Job: the lower half of a scan head, which holds lens, mirrors and electronics in line and hangs from an arm by its rear wall. 200 a year, in dusty workshops.

Datum: lens axis and underside; x right, y to the rear.
- Lens ring below: 51.95 mm spigot, M3 on a 70 mm circle.
- Arm flange at y = 53: 23.95 mm spigot at x −15, height 33; M4 at ±19 / ±14 round it; 3 mm pin 22 mm to its right.
- Mirror mount, on the floor at height 8: M4 from below at x −17 and 7, y −35; 3 mm pins at x −25 and 15, y −32.5. A motor on it reaches y −60.
- Two servo boards, whose heat sinks end at x 34.5: M3 from below at x 30.5, y −48.5, −16.5, −4.5 and 27.5.
- Cable socket in the rear wall: x 24, height 28, M3 posts 33.3 apart.
- A hood with 3 mm walls closes the top from height 53 and must come off with the head in place.

Lens, mirrors and incoming beam all refer to this piece, so it is milled from one block of 6061 rather than screwed together from plates.

Outside it is 100 × 125 mm. The pocket leaves an 8 mm floor, 8.5 mm sides and 10 mm ends. The right wall touches the heat sinks and carries off their warmth; nine grooves 3 mm deep add surface outside. The front wall clears the mirror motor by 2 mm.

The 10 mm rear wall gives the flange's M4 screws their thread and holds its 24 mm seat. A slot takes the flange's pin without fighting the spigot. The mirror mount's pins likewise get one round hole and one slot.

A lip 10 mm high stands inside the hood's wall with 0.2 mm of play. It centres the hood and gives dust a longer way in. The hood's six threads are in the front and both sides, none at the rear, so the arm does not block them.

Pocket corners of 8.5 mm radius allow a stout cutter.

The part in CadQuery (millimetres):

```python
"""Head body."""

import cadquery as cq

PITCH = {3: 0.5, 4: 0.7, 5: 0.8, 6: 1, 16: 1.5, 25: 1.5}
CLEARANCE = {3: 3.4, 4: 4.5, 5: 5.5, 6: 6.6}
COUNTERBORE = {3: 6, 4: 7.5, 5: 9.5, 6: 14}
SUNK_HEAD = 2.24  # ISO 10642 head, in thread diameters
LEAD_IN = 0.5
DOWEL_FLOAT = 2


def both(half, middle=0):
    return middle - half, middle + half


def row(count, pitch, middle=0):
    return [middle + (k - (count - 1) / 2) * pitch for k in range(count)]


DOWEL_OUT = 4
PIN_SLIP = 3.03
BEAM_Z = 33
FLANGE_PIN_X = 22
SPIGOT_D = 24
DSUB_X = 39
DSUB_Z = 28
DSUB_PITCH = 33.3
DSUB_CUT = (11, 28, 3)
FLANGE_HOLES = [(x, z) for z in both(14, BEAM_Z) for x in both(19)]  # far enough apart for a key to pass beside the optics in the arm
HEAD_W, HEAD_L, HEAD_H, HEAD_R, HEAD_X, HEAD_BACK, HEAD_SEAM = 100, 125, 98, 3, -7, 53, 53
HEAD_Y = HEAD_BACK - HEAD_L / 2
HEAD_FLOOR, HEAD_SIDE, HEAD_END, HEAD_POCKET_R = 8, 8.5, 10, 8.5
HOOD_WALL = 3
HOOD_POCKET_R = 6.5
LIP_H = 10
LIP_PLAY = 0.2
HOOD_SCREW_PITCH, HOOD_SCREW_Z = 58, HEAD_SEAM + LIP_H / 2
FIN_L, FIN_W, FIN_DEEP, FIN_Y, FIN_Z = 70, 2.5, 3, 8, row(9, 4, 26)
MIRROR_GAP = 15
GALVO_SHOULDER = 44
MOUNT_X = -5
MOUNT_T = 23
MOUNT_LEG_Y = MOUNT_T / 2 - GALVO_SHOULDER
RING_SPIGOT_D = 52
RING_PCD = 70
SERVO_X, SERVO_Y = HEAD_X + HEAD_W / 2 - HEAD_SIDE - 7, (-32.5, 11.5)

inset = 2 * (HOOD_WALL + LIP_PLAY)
body = (
    cq.Workplane("XY", origin=(HEAD_X, HEAD_Y, 0))
    .box(HEAD_W, HEAD_L, HEAD_SEAM, centered=(True, True, False))
    .edges("|Z")
    .fillet(HEAD_R)
)

# the lip that centres the hood
lip = (
    cq.Workplane("XY", origin=(HEAD_X, HEAD_Y, HEAD_SEAM))
    .box(HEAD_W - inset, HEAD_L - inset, LIP_H, centered=(True, True, False))
    .edges("|Z")
    .fillet(HOOD_POCKET_R)
    .faces(">Z")
    .edges()
    .chamfer(LEAD_IN)
)
pocket = (
    cq.Workplane("XY", origin=(HEAD_X, HEAD_Y, HEAD_FLOOR))
    .box(HEAD_W - 2 * HEAD_SIDE, HEAD_L - 2 * HEAD_END, HEAD_H, centered=(True, True, False))
    .edges("|Z")
    .fillet(HEAD_POCKET_R)
)
body = body.union(lip).cut(pocket)

# cooling grooves behind the servo boards
fins = (
    cq.Workplane("YZ", origin=(HEAD_X + HEAD_W / 2, 0, 0))
    .pushPoints([(FIN_Y, z) for z in FIN_Z])
    .slot2D(FIN_L, FIN_W)
    .extrude(-FIN_DEEP)
)
body = body.cut(fins)

# holes in the floor, seen from below, where y points to the front
body = (
    body.faces("<Z")
    .workplane(origin=(0, 0, 0))
    .cskHole(RING_SPIGOT_D, RING_SPIGOT_D + 2 * LEAD_IN, 90)
    .polarArray(RING_PCD / 2, 45, 360, 4)
    .hole(3)
    .pushPoints([(x, 35) for x in both(12, MOUNT_X)])
    .cboreHole(CLEARANCE[4], COUNTERBORE[4], 4.5)
    .pushPoints([(MOUNT_X - 20, -MOUNT_LEG_Y)])
    .cskHole(PIN_SLIP, PIN_SLIP + 2 * LEAD_IN, 90)
    .pushPoints([(SERVO_X + 3, -y) for middle in SERVO_Y for y in both(16, middle)])
    .cskHole(CLEARANCE[3], SUNK_HEAD * 3, 90)
)

# the second dowel's slot points at the first and takes up any error of pitch
pin_slot = (
    cq.Workplane("XY")
    .moveTo(MOUNT_X + 20, MOUNT_LEG_Y)
    .slot2D(DOWEL_FLOAT + PIN_SLIP, PIN_SLIP)
    .extrude(HEAD_FLOOR)
)
body = body.cut(pin_slot)

# the back wall: seat, taps and pin slot for the arm, cutout and taps for the socket
body = (
    body.faces(">Y")
    .workplane(origin=(-MIRROR_GAP, HEAD_BACK, BEAM_Z))
    .cskHole(SPIGOT_D, SPIGOT_D + 2 * LEAD_IN, 90, depth=HEAD_END)
)
back = cq.Workplane("XZ", origin=(-MIRROR_GAP, HEAD_BACK, 0))
flange_taps = back.pushPoints(FLANGE_HOLES).circle(4 / 2).extrude(HEAD_END)
arm_pin_slot = (
    back.moveTo(FLANGE_PIN_X, BEAM_Z)
    .slot2D(DOWEL_FLOAT + PIN_SLIP, PIN_SLIP)
    .extrude(DOWEL_OUT + 1)
)
dsub_w, dsub_h, dsub_r = DSUB_CUT
socket = (
    back.moveTo(DSUB_X, DSUB_Z)
    .rect(dsub_w, dsub_h)
    .extrude(HEAD_END + 1)
    .edges("|Y")
    .fillet(dsub_r)
)
socket_points = [(DSUB_X, z) for z in row(2, DSUB_PITCH, DSUB_Z)]
socket_taps = back.pushPoints(socket_points).circle(3 / 2).extrude(6.5)
socket_pilots = back.pushPoints(socket_points).circle((3 - PITCH[3]) / 2).extrude(6.5 + 1.6 * PITCH[3])
body = body.cut(flange_taps).cut(arm_pin_slot).cut(socket).cut(socket_taps).cut(socket_pilots)

# taps in the lip for the hood's screws, at the front and on both sides
lip_middle = (HEAD_X, HEAD_Y, HOOD_SCREW_Z)
front_taps = (
    cq.Workplane("XZ", origin=lip_middle)
    .rarray(HOOD_SCREW_PITCH, 1, 2, 1)
    .circle(3 / 2)
    .extrude(HEAD_L / 2)
)
side_taps = (
    cq.Workplane("YZ", origin=lip_middle)
    .rarray(HOOD_SCREW_PITCH, 1, 2, 1)
    .circle(3 / 2)
    .extrude(HEAD_W / 2, both=True)
)
body = body.cut(front_taps).cut(side_taps)

result = body
```
